A vehicle charges by pressing shoes against conductor rails. This shoe carries one pole: 750 A for a minute, many times a day. Each vehicle has two, so we need 120 a year.

Datum is the midpoint between two spring plungers, 56 mm apart, which push the shoe with up to 360 N. Their tips have M8 threads and bear on its back. On the same line, at 57 mm, an M12 bolt, which reaches 17 mm into the shoe, holds the cable lug flat on the back; the lug's barrel stands at 95 mm. There a cable-chain bracket, 78 mm high and 36 wide, is held by two M6 screws, 29 mm above and below the line.

The shoe passes through an opening 254 mm wide, centred on the datum. The earth shoe's face stands 30 mm ahead of the plunger tips and the pilot shoe's 20. This one must touch after earth and before pilot. The face wears, and no steel may reach the rail.

A face 25 mm ahead of the plunger tips puts this shoe midway between earth and pilot, 5 mm from each, so the order of contact holds until their wear differs by 5 mm.

Copper carries the current with little heat: over a section of 80 x 25 mm, 750 A is under 0.4 A/mm². The shoe is sawn from flat bar and milled. It is 230 mm long, which covers the chain bracket's place at 95 mm and leaves 12 mm at each side of the opening. Corners of 12 mm radius keep it from catching.

The two plunger screws enter from the front. Their heads sit in counterbores 15 mm deep, on 10 mm of copper. An M8 head is 8 mm high, so 7 mm can wear away before steel shows.

The lug's M12 thread goes right through. Its bolt ends 8 mm behind the new face, so the plunger screws still set the limit of wear; a longer bolt must not be fitted. The chain's two M6 threads are blind, 12 mm deep, and leave the contact face whole there.

The part in CadQuery (millimetres):

```python
"""Charge shoe."""

import cadquery as cq


def grid(xs, ys):
    return [(x, y) for x in xs for y in ys]


def both(size):
    return (-size, size)


PITCH = {3: 0.5, 4: 0.7, 6: 1, 8: 1.25, 10: 1.5, 12: 1.75, 16: 2, 20: 2.5, 24: 3}
TAP_DRILL = {3: 2.5, 4: 3.3, 6: 5, 8: 6.8, 10: 8.5, 12: 10.2, 16: 14, 20: 17.5, 24: 21}
CLEAR = {3: 3.2, 4: 4.5, 6: 6.6, 8: 9, 10: 11, 12: 13.5, 16: 17.5, 20: 22, 24: 25}
TERMINAL_REACH = 38
SHOE, SHOE_PLUNGERS, SHOE_TS = (230, 80), both(28), {"earth": 30, "charge": 25, "pilot": 20}  # the earth shoe closes first, the pilot shoe last
CHAIN_U = 95
CHAIN_HEAD_SCREWS = grid((0,), both(29))
SHOE_R = 12
SHOE_SCREW_SEAT = (15, 10)


def tap(body, d, places, depth):
    """Blind tapped holes up from the underside: the thread, and the tap drill's hole three pitches further."""
    drill = TAP_DRILL[d]
    end = depth + 3 * PITCH[d]
    tool = (
        cq.Workplane("XZ")
        .polyline([
            (0, 0),
            (d / 2, 0),
            (d / 2, depth),
            (drill / 2, depth),
            (drill / 2, end),
            (0, end + 0.3 * drill),
        ])
        .close()
        .revolve(360, (0, 0, 0), (0, 1, 0))
    )
    for x, y in places:
        body = body.cut(tool.translate((x, y, 0)))
    return body


thick = SHOE_TS["charge"]

p = (
    cq.Workplane("XY")
    .box(*SHOE, thick, centered=(True, True, False))
    .edges("|Z")
    .fillet(SHOE_R)
    .faces(">Z")
    .workplane(origin=(0, 0, thick))
    .pushPoints([(CHAIN_U - TERMINAL_REACH, 0)])
    .hole(12)
    .faces(">Z")
    .workplane(origin=(0, 0, thick))
    .pushPoints([(u, 0) for u in SHOE_PLUNGERS])
    .cboreHole(CLEAR[8], SHOE_SCREW_SEAT[0], thick - SHOE_SCREW_SEAT[1])
)

result = tap(p, 6, [(CHAIN_U + u, w) for u, w in CHAIN_HEAD_SCREWS], 12)
```
